Our robot's main camera needs a weatherproof box that tilts on a one-sided shaft. Take the tilt axis as datum. The shaft's 29 mm flange carries the box on one side, with four M3 threads on a 22 mm circle. The camera block is 76 mm long, 52 high and 38 wide and weighs 230 g. Its lens reaches 50 mm ahead of the axis, at axis height and 30 mm from the flange. Its underside lies 30 mm below the axis and has two M3 threads, 15 mm ahead of the axis and 15 mm behind it.

A lamp ring with a glass window goes round the lens: a 37.8 mm spigot, then 56 mm across and 14 mm proud. The box tilts 45 degrees down and 120 up, and a fixed surface lies 72 mm below the axis. It needs a stop 18.5 mm from the axis, 37.5 degrees below forward; the motor stalls there at 1.2 Nm. 60 a year.

The lamp ring's lower edge decides the length. Tilted 45 degrees down, it hangs (56 + 14 + 28) × 0.707 = 69 mm below the axis when the front wall is 56 mm ahead, which leaves 3 mm. So the box is 112 mm long, centred on the axis, and 66 mm high. The 3 mm at the lens is enough. The cable comes in through a grommet in the lid, and the wiring lies between the camera and the lid.

I mill it from a block of 6061, open on the side away from the shaft. The camera goes in and the shaft's screws are reached through one opening, and a single flat lid with a gasket closes it. The lamp's spigot is glued in all round, and threadlocker on the stop's screw also seals its tapped hole. The screws of the shaft and the camera pass through clearance holes, which threadlocker in the threads beyond doesn't close, so their heads are bedded on sealant. Floor and walls are 3 mm. The shaft's screws are countersunk from inside.

The window is a 38 mm hole for the lamp's spigot. The stop is an M4 screw in the floor, which sees 1.2/0.0185 = 65 N. Corner bosses take M3 lid screws, and corners of 6.2 mm suit a 12 mm cutter.

CAD program (CadQuery, mm):

```python
"""Camera housing. x is the way it looks, y is up, and it opens toward +z."""

from math import cos, radians, sin
import cadquery as cq

COVER_T = 2
CAMERA_L, CAMERA_W, CAMERA_H = 112, 62, 66
PITCH = {3: 0.5, 4: 0.7, 5: 0.8, 6: 1, 8: 1.25, 10: 0.75, 12: 1.5, 16: 1.5, 20: 1}
CLEAR = {3: 3.4, 4: 4.5, 5: 5.5, 6: 6.6, 8: 9}


def polar(r, angle):
    return r * cos(radians(angle)), r * sin(radians(angle))


CAMERA_COVER_SCREWS = [(x, y) for x in (-51.5, 51.5) for y in (-28.5, 28.5)]
TILT_SCREWS = [polar(11, 45 + 90 * k) for k in range(4)]
TILT_DOWN, TILT_UP, TILT_STOP_R = 45, 120, 18.5  # a screw head on the box runs between two fixed ones
TILT_DOG = polar(TILT_STOP_R, (TILT_DOWN - TILT_UP) / 2)

# A quarter of the pocket, less its boss, with the corners that a cutter leaves
boss = cq.Workplane("XY").center(51.5, 28.5).circle(4).extrude(CAMERA_W + 1)
pocket = (
    cq.Workplane("XY", origin=(0, 0, 3))
    .box(CAMERA_L / 2 - 3, CAMERA_H / 2 - 3, CAMERA_W - 3, centered=False)
    .cut(boss)
    .edges("|Z")
    .edges(">(1,1,0)")
    .fillet(6.2)
    .mirror("YZ", union=True)
    .mirror("XZ", union=True)
)

body = (
    cq.Workplane("XY")
    .box(CAMERA_L, CAMERA_H, CAMERA_W - COVER_T, centered=(True, True, False))
    .edges("|Z")
    .fillet(4)
    .cut(pocket)
)

# Tilt screws and dog in the floor
floor = cq.Workplane("XY", origin=(0, 0, 3))
body = body.copyWorkplane(floor).pushPoints(TILT_SCREWS).cskHole(CLEAR[3], 2.24 * 3, 90)  # ISO 10642
body = body.copyWorkplane(floor).pushPoints([TILT_DOG]).hole(4)

# Blind tapped holes, drilled three pitches deeper
rim = cq.Workplane("XY", origin=(0, 0, CAMERA_W - COVER_T))
body = body.copyWorkplane(rim).pushPoints(CAMERA_COVER_SCREWS).hole(3, 7)
body = body.copyWorkplane(rim).pushPoints(CAMERA_COVER_SCREWS).hole(3 - PITCH[3], 7 + 3 * PITCH[3])

# Window in the front, screw holes in the underside
front = cq.Workplane("YZ", origin=(CAMERA_L / 2, 0, CAMERA_W / 2 - 1))
body = body.copyWorkplane(front).pushPoints([(0, 0)]).hole(38, 3)
underside = cq.Workplane("XZ", origin=(0, -CAMERA_H / 2, CAMERA_W / 2 - 1))
body = body.copyWorkplane(underside).pushPoints([(-15, 0), (15, 0)]).hole(CLEAR[3], 3)

result = body
```
